When the tap changer steps, a resistor carries the load for a moment. Five flat elements in series make 2.25 ohm a phase; you design one element, 0.45 ohm.

It stands upright between ceramic bars. Datum is the element's centre, midway between the two bar rows. The rows are 80 apart in height and each bar is 14 high and 114 long. Their recesses are 90 wide and 2.4 deep, and the element must lie free in them but not slip up or down. Connections are at the top: 14 mm round links or M6 lugs, 76 above centre and 85.5 apart.

The worst pulse, at 1.5 times rated current, is 525 A for 100 ms plus 670 A for 10 ms, starting in oil at 100 °C. Keep the metal below 400 °C. We use 4,500 a year.

A pulse this short is soaked up by the metal itself, so the element needs mass as well as resistance. Nickel-chromium gives both in a small sheet. I laser it flat from 2 mm stock, with no forming.

A track 3 wide has 6 mm² of section, and 0.45 ohm then takes 2.5 m. Twenty legs, 124 high at 4.5 pitch, give that length in 88.5 of width. An even number of legs brings both ends out at the top, where tabs 14 wide have 6.6 holes.

The element weighs about 135 g. The pulse is 525² × 0.45 × 0.1 + 670² × 0.45 × 0.01 = 14.4 kJ, which raises the 126 g of track by about 250 K, to 350 °C.

It must be free to grow, so 2 mm lies in a 2.4 recess. Four small ears reach past the recess and rest against the bars' thick ends, with 0.25 mm of play up and down.

The part in CadQuery (millimetres):

```python
"""Resistor grid. A meander of 2.5 m, 0.45 ohm. Its four ears lie between the ends of the spacer bars.

Drawn lying flat: +y is up when it is fitted, x = y = 0 is the datum, and one face lies on z = 0.
"""

import cadquery as cq

CLEARANCE = {4: 4.5, 5: 5.5, 6: 6.6, 8: 9, 10: 11, 12: 13}  # holes for screws
GRID_T = 2
GRID_LEGS = 20
GRID_PITCH = 4.5
GRID_TRACK = 3
GRID_H = 124
GRID_TAB = 76
TAB_W = 14
TAB_H = 18
GRID_EAR = 4
GRID_PLAY = 0.5
BAR_H = 14
BAR_ROWS = 80
TAB_Y = (GRID_LEGS - 1) * GRID_PITCH / 2

slot, edge = GRID_PITCH - GRID_TRACK, TAB_Y + GRID_TRACK / 2

meander = (
    cq.Workplane("XY")
    .rect(2 * edge, GRID_H)
    .extrude(GRID_T)
    .pushPoints([((k + 0.5) * GRID_PITCH - TAB_Y, -GRID_TRACK if k % 2 else GRID_TRACK) for k in range(GRID_LEGS - 1)])
    .rect(slot, GRID_H)
    .cutBlind(GRID_T)
)
necks = (
    cq.Workplane("XY")
    .pushPoints([(-TAB_Y, GRID_H / 2), (TAB_Y, GRID_H / 2)])
    .rect(GRID_TRACK, 14)
    .extrude(GRID_T)
)
ears = (
    cq.Workplane("XY")
    .rarray(2 * edge + GRID_EAR, BAR_ROWS - BAR_H - GRID_TRACK - GRID_PLAY, 2, 2)
    .rect(GRID_EAR, GRID_TRACK)
    .extrude(GRID_T)
)
tabs = (
    cq.Workplane("XY")
    .pushPoints([(-TAB_Y, GRID_TAB), (TAB_Y, GRID_TAB)])
    .rect(TAB_W, TAB_H)
    .extrude(GRID_T)
    .edges("|Z")
    .fillet(3)
    .pushPoints([(-TAB_Y, GRID_TAB), (TAB_Y, GRID_TAB)])
    .circle(CLEARANCE[6] / 2)
    .cutBlind(GRID_T)
)

result = meander.union(necks).union(ears).union(tabs)
```
